Nine motor leads must get past the gears in a conveyor's drum motor, from a hollow shaft to a hole beside the rotor. This part guides and shields them. Distances run from the shaft's inner end, along its axis, toward the motor.

- Shaft: bore 8.2 mm, with a 2 mm chamfer at its mouth. The part is held in here.
- Grommet: bore 8 mm, parallel to the shaft and 38 mm to one side, from 50 to 57 mm. The part is pushed into it first, and the shaft then comes over the other end.
- Rotor pinion: on the shaft's axis, 18.2 mm across, from 29 to 45 mm, turning at 2,800 rpm.
- A gear wheel runs on the side away from the grommet.
- The winding begins at 80 mm.
- Leads: eight of 0.5 mm² and one of 0.75 mm², PTFE insulated. They already hang out through the grommet when the part is slid over them, and are drawn taut as the shaft comes on. No edge may cut them.
- Hot, splashing gear oil.
- 2,000 pieces a year.

The pinion blocks the straight way, so the tube swings out past it, 38 mm to the side. Two equal, opposite bends bring its end parallel to the shaft again, as the grommet needs.

The shaft and grommet set the outside at 8 mm, which leaves 0.1 mm all round for retaining compound. A wall of 0.75 mm leaves a 6.5 mm bore for the leads. I choose 304 because it is ductile enough to bend on a mandrel to a radius of 20 mm, 2.5 diameters, and keeps its shape beside the gears.

The angle is 50 degrees. Between the shaft's chamfer and the grommet there are 52 mm for the bends, and they take 50.5. At 45 degrees they would take 54.6, and a bend would sit in the bore or the grommet. The sloping part passes the pinion's corner with nearly 6 mm to spare.

The tube reaches 14 mm into the shaft and 5 mm beyond the grommet. Tumbling rounds its ends so that they do not cut the leads.

The model, in CadQuery:

```python
"""Lead tube. Carries the leads past the gears: set in the hollow shaft with retaining compound, and steadied by the grommet.

Z runs along the shaft's axis toward the motor, and the shaft's inner end lies at z = 94.
"""

import math
import cadquery as cq

GROMMET_BORE = 8
GEARBOX_Z = 62
GEARBOX_L = 84
SHIELD_Z = GEARBOX_Z + GEARBOX_L
OIL_HOLE_R = 38
TUBE_D, TUBE_WALL, TUBE_BEND_R, TUBE_ANGLE = GROMMET_BORE, 0.75, 20, 50  # the lead tube, from the hollow shaft to the grommet
TUBE_START_Z, TUBE_BEND_Z, TUBE_END_Z = GEARBOX_Z + 18, GEARBOX_Z + 40.5, SHIELD_Z + 10
TUBE_WAY = [(0, TUBE_START_Z), (0, TUBE_BEND_Z), (OIL_HOLE_R, TUBE_BEND_Z + OIL_HOLE_R / math.tan(math.radians(TUBE_ANGLE))), (OIL_HOLE_R, TUBE_END_Z)]


def tube_way():
    start, bend_1, bend_2, end = TUBE_WAY
    angle = math.radians(TUBE_ANGLE)
    setback = TUBE_BEND_R * math.tan(angle / 2)  # from each corner to the ends of its bend
    dx, dz = setback * math.sin(angle), setback * math.cos(angle)
    return (
        cq.Workplane("XZ")
        .moveTo(*start)
        .lineTo(bend_1[0], bend_1[1] - setback)
        .tangentArcPoint((bend_1[0] + dx, bend_1[1] + dz), relative=False)
        .lineTo(bend_2[0] - dx, bend_2[1] - dz)
        .tangentArcPoint((bend_2[0], bend_2[1] + setback), relative=False)
        .lineTo(*end)
    )


way = tube_way()
tube = (
    cq.Workplane("XY", origin=(0, 0, TUBE_START_Z))
    .circle(TUBE_D / 2)
    .circle(TUBE_D / 2 - TUBE_WALL)
    .sweep(way)
)

result = tube
```
